- Closes the open end of a roller tube that turns at about 1,350 rpm near people's hands, and covers the sawn edge.
- Tube: aluminium, 22.2 mm outside, 19.0 mm bore.
- A 3.9 mm self-drilling screw, 13 mm long, comes in through the tube's wall 5 mm from its end and has to find something to bite.
- It carries no load but its own weight, and must not fly out.
- It should not stand out past the tube's diameter.
- One rig, two tube ends: two pieces.

A plain printed PETG plug does all of this. Its rim is 22.2 mm across, flush with the tube, and 2 mm thick. A 1 mm chamfer takes off the outer edge that a hand might brush.

The body is 18.7 mm across, 0.3 mm under the bore, so it pushes in by hand without reaming. It is 19 mm long and chamfered 1 mm at the tip to find the hole. The screw enters 5 mm from the tube's end, which leaves 14 mm of plug beyond it.

There is no hole for the screw. It drills its own through wall and plug together, so nothing has to be lined up, and the plug has no bore, so the thread finds material. It prints upright on its rim with no support.

The part in CadQuery (millimetres):

```python
"""End plug. Closes an end of the top roller and covers its cut edge.

The rim's outer face is on z = 0; the tube's end comes to z = 2.
"""

import cadquery as cq

ROLLER_D = 22.2
ROLLER_WALL = 1.6
ROLLER_BORE = ROLLER_D - 2 * ROLLER_WALL
END_PLUG_LENGTH = 19
PLUG_RIM = 2
PLUG_PLAY = 0.3  # under the bore: the plug pushes in, and is screwed
RIM_CHAMFER = 1  # takes off the rim's outer edge

result = (
    cq.Workplane("XY")
    .circle(ROLLER_D / 2)
    .extrude(PLUG_RIM)
    .faces("<Z")
    .edges()
    .chamfer(RIM_CHAMFER)
    .faces(">Z")
    .workplane()
    .circle((ROLLER_BORE - PLUG_PLAY) / 2)
    .extrude(END_PLUG_LENGTH)
    .faces(">Z")
    .edges()
    .chamfer(1)
)
```
